A vacuum pump's wiring cavity opens downward and needs a removable lid that holds 1 bar from outside. The datum is the downward sealing face round the cavity: the cavity is 112 mm across, its mouth has a rebate 120 mm across and 2.3 mm deep for a 112 × 3 O-ring, open toward the cavity, and six M5 threads, 11 mm deep, lie on a 136 mm circle. The face is sunk 13 mm into the pump's underside in a recess 152 mm across, and nothing may stand out of it, since the pump rests on the floor; inside, thin sensor leads hang down to the datum within 35 mm of the axis. Yearly need: 400.

The rebate has no inner wall, so vacuum would pull the O-ring into the cavity. A raised rim on the lid, 111.9 mm across and 4 mm high, supplies that wall and centres the lid as well. The flat flange squeezes the 3 mm cord to 2.3 mm, metal to metal.

The plate is 150 mm across and 7 mm thick. M5 socket heads add 5 mm, so they end 1 mm inside the recess. Within the rim I turn the floor down by 3 mm to clear the hanging leads. The 4 mm that remain see about 0.75 × 0.1 × 53² / 4² = 13 MPa at a clamped edge, little for 6061-T6. It is turned in aluminium, and six 5.5 mm holes are drilled through the flange.

The model, in build123d:

```python
"""Bottom cover."""

from build123d import *

EDGE = 0.3
PLAY = 0.05
CLEAR = {3: 3.4, 4: 4.5, 5: 5.5, 6: 6.6, 8: 9, 12: 14}
CAVITY_R = 56
BOTTOM_R = 75
BOTTOM_T = 7
BOTTOM_SCREWS = (68, 6, 0)


def turned(*corners, foot=0, edge=EDGE):
    """Revolves a half section, given anticlockwise as (radius, height) or (radius, height, fillet); outside corners are chamfered."""
    points = [Vector(c[0], c[1] - foot) for c in corners]
    with BuildPart() as body:
        with BuildSketch(Plane.XZ) as section:
            Polygon(*points, align=None)
            for corner, before, point, after in zip(corners, points[-1:] + points, points, points[1:] + points):
                vertex = section.vertices().sort_by_distance(point)[0]
                come, go = (point - before).normalized(), (after - point).normalized()
                if len(corner) == 3:
                    fillet(vertex, corner[2])
                elif edge and point.X > 0 and come.cross(go).Z > 0.999:
                    chamfer(vertex, edge)
        revolve(axis=Axis.Z)
    return body.part


spigot_r = CAVITY_R - PLAY
with BuildPart() as cover:
    add(turned((0, -BOTTOM_T), (BOTTOM_R, -BOTTOM_T), (BOTTOM_R, 0), (spigot_r, 0), (spigot_r, 4), (CAVITY_R - 3, 4), (CAVITY_R - 3, -3), (0, -3)))
    with PolarLocations(*BOTTOM_SCREWS):
        Hole(CLEAR[5] / 2)

result = cover.part
```
